A camera mast stands beside a robot's arm, on an outrigger that turns with the arm. This part joins the mast's base to the post below it. Datum: the turret's axis and the post's top; y points rearward.

- Post below: aluminium box section, 120 (x) × 70 (y) mm, centred at (85, 300).
- Mast base above: aluminium box section, 120 mm square, centred at (254, 529). Water drains down inside it and must get out.
- A junction box on the base's side toward the arm, x 121 to 194 and y 429 to 629, hangs 4 mm above this part.
- Mast, base and camera weigh 17 kg; allow for jolts of 3 g. The camera rises to 1.67 m above the post's top and must stay steady.
- A 68 mm motor lies along y, axis at x = 90.5 and 32 mm up, ending at y = 212. A 6 mm guard plate for it stands on this part, x 126 to 184, y 116 to 122.
- An 11 mm cable crosses at (75, 300) and needs holding; its clip takes an M4 screw at (63.4, 305.8).
- Outdoors; 50 a year.

The mast stands 285 mm from the post, so this part is a short cantilever, and the camera's height magnifies its bending. I cut it by laser from 15 mm 6061, which welds to the post, base and guard.

The plate runs diagonally from post to mast and is about 140 mm wide at its narrowest. The mast's 17 kg give 47 N m, or 143 in a 3 g jolt: 27 MPa, low even beside a weld. A level 3 g jolt along the plate is harsher. With the mast down, its centre of mass lies about 0.6 m above the plate, which gives 300 N m, or 350 with the weight: 66 MPa, where 6061 beside a weld yields at about 105. With the mast raised the lever is 0.96 m and the stress 100 MPa, which leaves no margin, so the mast must be down before the robot drives over rough ground. A 10 mm plate would yield even with the mast down, at 149 MPa. Strength and stiffness both set the thickness. Over the free 143 mm the weight tilts the plate by at most 0.0025 rad, which moves the raised camera by 4 mm. A 10 mm plate would let it move up to 14 mm.

A tongue reaches forward beside the motor to carry the guard, and passes the motor's round body with 3.6 mm. Outside corners have 8 mm radii. A 60 mm hole under the mast lets the water out. One small threaded hole takes the cable's clip.

The part in CadQuery (millimetres):

```python
"""Mast shelf."""

import cadquery as cq

POST_AT = (85, 300)
SHELF_T = 15
MAST_AT = (254, 529)
MAST_BASE_W = 120

CLIP_SCREW = (0, 13)
SHELF_CLIP = cq.Plane(origin=(75, 300, SHELF_T), xDir=(1, 2, 0), normal=(0, 0, 1))

(px, py), (mx, my), half = POST_AT, MAST_AT, MAST_BASE_W / 2 + 7
outline = [
    (px - 68, py - 43),
    (124, py - 43),
    (124, 110),
    (186, 110),
    (200, py),
    (mx + half, my - half),
    (mx + half, my + half),
    (120, my + half),
    (120, py + 130),
    (px - 68, py + 43),
]

result = (
    cq.Workplane("XY")
    .polyline(outline)
    .close()
    .extrude(SHELF_T)
    .edges("|Z")
    .fillet(8)
    .copyWorkplane(cq.Workplane("XY", origin=(0, 0, SHELF_T)))
    .pushPoints([MAST_AT])
    .hole(60)
    .copyWorkplane(cq.Workplane(SHELF_CLIP))
    .pushPoints([CLIP_SCREW])
    .hole(4)
)
```
